- One of a pair that encircles a seam and pulls two toothed flanges of a robot arm together. It goes on from the side.
- Datum: the seam's mid-plane and axis.
- Each flange has a lip of 73.6 mm diameter. Its back starts 1.6 mm from the mid-plane and slopes at 30° to that plane, down to a neck of 69.8 mm. Paste on the slopes gives a friction of 0.15.
- The groove between the links is 7.5 mm wide; one side may turn past the clamp.
- A rubber ring needs an 88.5 mm cylinder to sit on.
- Worst load: 90 N m of bending and 90 N m of torque at once. On the teeth's mean radius of 34.4 mm they push the flanges apart with about 9.8 kN.
- It must open again for service, with hand tools.
- 15,000 pieces a year.

The pair has to give more than 9.8 kN of axial pull from a section 7 mm wide. Two M3 screws, each tightened to about 3 kN, do it through the vee: 2π × 3,000 / 2 / tan 38.5° = 11.8 kN.

The vee's flanks match the 30° lips. Its bottom is 74 mm across, 0.2 mm clear of the lip all round, so only the flanks bear. The 7 mm width leaves 0.25 mm on each side of the groove.

Each half has one tapped end and one screw seat, so both halves are the same part. The head's pocket lies between two thin webs, and a key reaches the screw along its axis. The thread engages for 7 mm, over twice its diameter. A 2 mm gap between the halves leaves room to tighten.

The part is turned as a full ring in 7075 and slit, which keeps both vees on one circle.

The part in build123d (millimetres):

```python
"""Large half clamp."""

from dataclasses import dataclass
from functools import cache
from math import cos, radians, sin, tan
from typing import NamedTuple
from build123d import *

class Thread(NamedTuple):
    d: float
    pitch: float
    head: float = 0  # ISO 4762
    clear: float = 0
    counterbore: float = 0

    @property
    def core(thread):
        return thread.d - thread.pitch


M3 = Thread(3, 0.5, 5.5, 3.2, 5.8)
WALL = 3
LEAD_ANGLE = -16
CAP_WALL = 2
FLANK = 30
TIP_GAP = 0.2
RING_WALL, RING_PROUD, SLIDE_RING = 1, 0.25, 0.8
CLAMP_GAP, CLAMP_PLAY, HEAD_PLAY = 2, 0.25, 0.5  # between the halves, beside them, and round the screw heads
FLANGE_PILOT = 3
GROOVE_DEPTH = 0.8
BEARING_WIDTH = 5
SEAL_WIDTH = 3
WINDING_GAP = 0.5
WAVE_GAP = 1.2
ARM_BEARING = (6803, 17, 26, BEARING_WIDTH)
BOARD_Z = 16
BOARD = 1.6
COVER = 1.5
CAP_STANDOFF = 5
SHAFT_PLUG_ANGLE = 240


@dataclass(eq=False)
class Size:
    """A joint module. Its z runs from the output seam to the cap, its x to the port. Round sizes are radii."""

    name: str
    r: float
    cross: float  # output seam to the port's axis
    port: float  # axis to the port's seam
    rim: float  # port's axis to the middle of the sloping rim
    cap: float  # port's axis to the top of the cap
    cap_edge: float
    post: float  # circle of the cap screws
    ring: float  # width of the seam ring
    # coupling
    lip: float
    neck: float
    lip_edge: float
    tooth: float
    clamp_screw: tuple  # thread, length, distance from the axis, seat
    # gear
    gear: int
    flex: float
    gear_r: float
    flange: float
    spline: float
    race: float
    roller: float  # diameter
    roller_circle: float
    brim: float
    plate: float
    screw: Thread
    flange_screw: tuple  # length, circle, seat
    flange_screws: int
    gear_screw: tuple  # length, circle, count
    # motor and head
    stator: float
    rotor: float
    stack: float
    winding: float
    rotor_seat: float
    bearing: tuple  # the front one
    standoff: float
    plug: str
    star_arms: int
    brake_wave: tuple  # thickness, force
    rated: float
    peak: float
    speed: float
    amps: float

    def __post_init__(s):
        s.half, s.bore, s.top = s.ring / 2, s.neck - WALL, s.cross + s.cap
        s.face = TIP_GAP - s.tooth / 2
        s.mouth = s.half + SLIDE_RING
        s.clamp_r = s.r + RING_PROUD - RING_WALL
        s.spline_top = s.flange + s.spline
        s.brim_z = s.spline_top + s.race
        s.plate_z = s.brim_z + s.brim
        s.roller_z, s.brim_r = s.brim_z - 1.4 * s.roller, s.roller_circle + 0.5
        s.flange_holes_end = s.flange_screw[2] + s.flange_screw[0] + 2 * s.screw.pitch
        s.flange_seal, s.brim_seal = round(4 * (s.flex + 0.1 - GROOVE_DEPTH)) / 2, round(2 * s.brim_r + 1.6)  # bores of the O-rings
        s.shoulder = s.plate_z + s.plate
        s.gear_seat = s.spline_top + 0.5
        s.teeth_z = s.flange + FLANGE_PILOT + 0.5
        s.nose_seal_z = s.flange + FLANGE_PILOT - SEAL_WIDTH
        s.front_bearing_z = s.shoulder - BEARING_WIDTH
        s.shaft_seal_z = s.front_bearing_z - WAVE_GAP - SEAL_WIDTH
        s.floor = s.shoulder + 3 * s.screw.d + 1
        s.stack_z = s.shoulder + WINDING_GAP + s.winding
        s.stack_top = s.stack_z + s.stack
        s.rear_wall = s.stack_top + s.winding + WINDING_GAP
        s.deck = s.rear_wall + BEARING_WIDTH
        s.board_top = s.deck + BOARD_Z + BOARD
        s.cover_z = s.board_top + s.standoff
        s.notch_z = s.cover_z + COVER + CAP_STANDOFF + CAP_WALL
        s.journal, s.bearing_r = s.bearing[1] / 2, s.bearing[2] / 2
        s.pin = s.stator + WALL
        s.window = (*polar(s.stator + 1, LEAD_ANGLE), s.stack_top + 1)
        s.board_r = s.r - WALL - 0.7
        s.board_flat = s.board_r - 6.5
        out, beside = (7, 9.5) if s.plug == "VH" else (4.8, 7)
        s.sockets = {"shaft": polar(s.board_r - out - 2, SHAFT_PLUG_ANGLE), "port": (s.board_flat - out, beside), "motor": (s.board_flat - out, -beside)}


def polar(r, angle):
    return r * cos(radians(angle)), r * sin(radians(angle))


LARGE = Size("Large", r=45, cross=66, port=54, rim=36, cap=56, cap_edge=7, post=37.5, ring=7.5,
             lip=36.8, neck=34.9, lip_edge=1.6, tooth=1.4, clamp_screw=(M3, 16, 39.9, 8),
             gear=20, flex=25.7, gear_r=42, flange=7, spline=10.5, race=14, roller=3, roller_circle=33.2, brim=3, plate=3.5,
             screw=M3, flange_screw=(18, 30, 4), flange_screws=16, gear_screw=(25, 39, 12),
             stator=32, rotor=19, stack=21, winding=5, rotor_seat=10, bearing=ARM_BEARING, standoff=16, plug="VH",
             star_arms=4, brake_wave=(0.5, 280), rated=40, peak=56, speed=180, amps=4.2)


def half_section(points):
    """A sketch in the XZ plane through corners (r, z) or (r, z, chamfer); any fourth item makes the third a fillet radius."""
    with BuildSketch(Plane.XZ) as section:
        Polygon(*[p[:2] for p in points], align=None)
        for r, z, size, *rounded in (p for p in points if len(p) > 2):
            corner = section.vertices().sort_by_distance((r, z))[0]
            fillet(corner, size) if rounded else chamfer(corner, size)
    return section.sketch


def hole_depth(thread, grip):
    """Full-diameter depth of a blind tapped hole, for a screw that goes in by grip."""
    return grip + 3.2 * thread.pitch


def clamp_profile(s):
    side, inner, bottom = s.half - CLAMP_PLAY, s.neck + 0.3, s.lip + 0.2
    wide, narrow = (s.lip_edge + (s.lip - r) * tan(radians(FLANK)) for r in (inner, bottom))
    return [(inner, -side), (s.clamp_r, -side), (s.clamp_r, side), (inner, side),
            (inner, wide), (bottom, narrow), (bottom, -narrow), (inner, -wide)]


@cache
def make_half_clamp(s):
    """One end is tapped, and the other seats a screw head between two webs, so both halves are alike."""
    thread, length, offset, seat = s.clamp_screw
    with BuildPart() as clamp:
        revolve(half_section(clamp_profile(s)), Axis.Z)
        split(bisect_by=Plane.YZ.offset(CLAMP_GAP / 2))
        with BuildSketch(Plane.YZ.offset(seat)), Locations((offset, 0)):
            Circle((thread.head + HEAD_PLAY) / 2)
            Rectangle(thread.head, thread.head - HEAD_PLAY, align=(Align.MIN, Align.CENTER))
        extrude(amount=s.r, mode=Mode.SUBTRACT)
        with BuildSketch(Plane.YZ), Locations((offset, 0)):
            Circle(thread.clear / 2)
        extrude(amount=seat, mode=Mode.SUBTRACT)
        with BuildSketch(Plane.YZ), Locations((-offset, 0)):
            Circle(thread.d / 2)
        extrude(amount=hole_depth(thread, length - seat), mode=Mode.SUBTRACT)
    return clamp.part


result = make_half_clamp(LARGE)
```
